Each drive wheel of a self-driving bed turns on two 6205 ball bearings in one housing. We need the piece that keeps their outer rings apart.

1. Housing bore: 51.98 mm, straight through both seats.
2. Distance between the facing sides of the outer rings: 13 mm, matched to a 13 mm spacer between the inner rings.
3. That inner spacer turns with the axle and is 32 mm across; nothing fixed may touch it or the inner rings.
4. The piece may bear on the outer rings only, whose side faces begin at about 46 mm diameter.
5. Side thrust from the wheel: up to 1 kN.
6. It stands still, sealed in with the bearings. Yearly need: 400.

The length is the working dimension: 13 mm, the same as the inner spacer, so that neither bearing is forced sideways when the stack is closed.

The outside is 51.8 mm, 0.18 under the bore, so the sleeve slides in without a press and the bearings alone locate in the housing. The 44 mm bore leaves 6 mm all round the turning spacer and keeps the sleeve's end against the outer ring.

After 0.5 mm edge breaks, each end face runs from 45 to 50.8 mm and bears on the outer ring from 46 to about 50 mm, where the ring's 1 mm corner radius begins, about 300 mm². At 1 kN that is 3.3 MPa, so steel would gain nothing. I turn it from 6061-T6 tube, which leaves little to bore out, and anodise it.

The part in CadQuery (millimetres):

```python
"""Outer sleeve."""

import cadquery as cq

BEARING_D = 52
HOUSING_THROAT = 46
SLEEVE = 13

outside = BEARING_D - 0.2
bore = HOUSING_THROAT - 2
length = SLEEVE
edge = 0.5

result = (
    cq.Workplane("XY")
    .circle(outside / 2)
    .circle(bore / 2)
    .extrude(length)
    .faces("<Z or >Z")
    .edges()
    .chamfer(edge)
)
```
